A porcelain post carries the spring contact of a high-voltage fuse on its top. Porcelain cannot be tapped, so a metal piece set into the post must take the screws. Datum: the centre of the post's top face.

- Two M4 screws, 4.5 mm either side of the axis, reach 6.5 mm below the top face.
- The pocket in the post is 27 mm deep, 23 mm across at the mouth and 26 mm at the floor. Cement fills the space round the piece and must be at least 2 mm thick.
- The piece's end lies flush with the top face.
- A cable can pull on the contact with 50 N, 51 mm off the axis. The piece must neither lift nor turn.
- Indoor air, with contact to damp cement while it cures.
- 40,000 a year.

The pocket's mouth allows 19 mm at most with 2 mm of cement all round. I take 18 mm, which gives 2.5 mm. A length of 24 mm leaves 3 mm of cement behind the piece.

It is a plain plug turned from free-cutting steel bar and zinc plated. Cement grips poorly by sticking, so a groove 3 mm wide, cut down to 15 mm diameter near the buried end, holds the plug against lifting. The outside is to be knurled against the cable's twist of 50 x 51 = 2,550 N mm.

The threads are 9 mm deep for 6.5 mm of screw, so the screws clamp before they run out of thread. The 3.3 mm tapping holes go on to 12 mm and give the tap room. They end well above the groove. Each thread keeps 2.5 mm of steel to the outside. Both ends have 0.5 mm chamfers.

CAD program (build123d, mm):

```python
"""Head insert."""

from build123d import *

INSERT_D, INSERT_L, INSERT_CHAMFER = 18, 24, 0.5
GROOVE_D, GROOVE_W, GROOVE_AT = 15, 3, 4  # keys the insert in the cement
HEAD_THREAD, HEAD_TAP, HEAD_DRILL = 4, 9, 12
THREAD_PITCH = {4: 0.7, 8: 1.25, 10: 1.5}
SCREW_PITCH = 9  # two screws keep the clip from turning
DOWN = (Align.CENTER, Align.CENTER, Align.MAX)


def insert_body():
    """A grooved plug, drawn smooth without its knurl; z = 0 is the end face of the porcelain."""
    with BuildPart() as plug:
        Cylinder(INSERT_D / 2, INSERT_L, align=DOWN)
        chamfer(plug.edges().filter_by(GeomType.CIRCLE), INSERT_CHAMFER)
        with BuildSketch(Plane.XY.offset(GROOVE_AT - INSERT_L)):
            Circle(INSERT_D)
            Circle(GROOVE_D / 2, mode=Mode.SUBTRACT)
        extrude(amount=GROOVE_W, mode=Mode.SUBTRACT)
    return plug.part


plug = insert_body()
with BuildPart() as insert:
    add(plug)
    with GridLocations(SCREW_PITCH, 0, 2, 1):
        Hole(HEAD_THREAD / 2, HEAD_TAP)
        Hole((HEAD_THREAD - THREAD_PITCH[HEAD_THREAD]) / 2, HEAD_DRILL)

result = insert.part
```
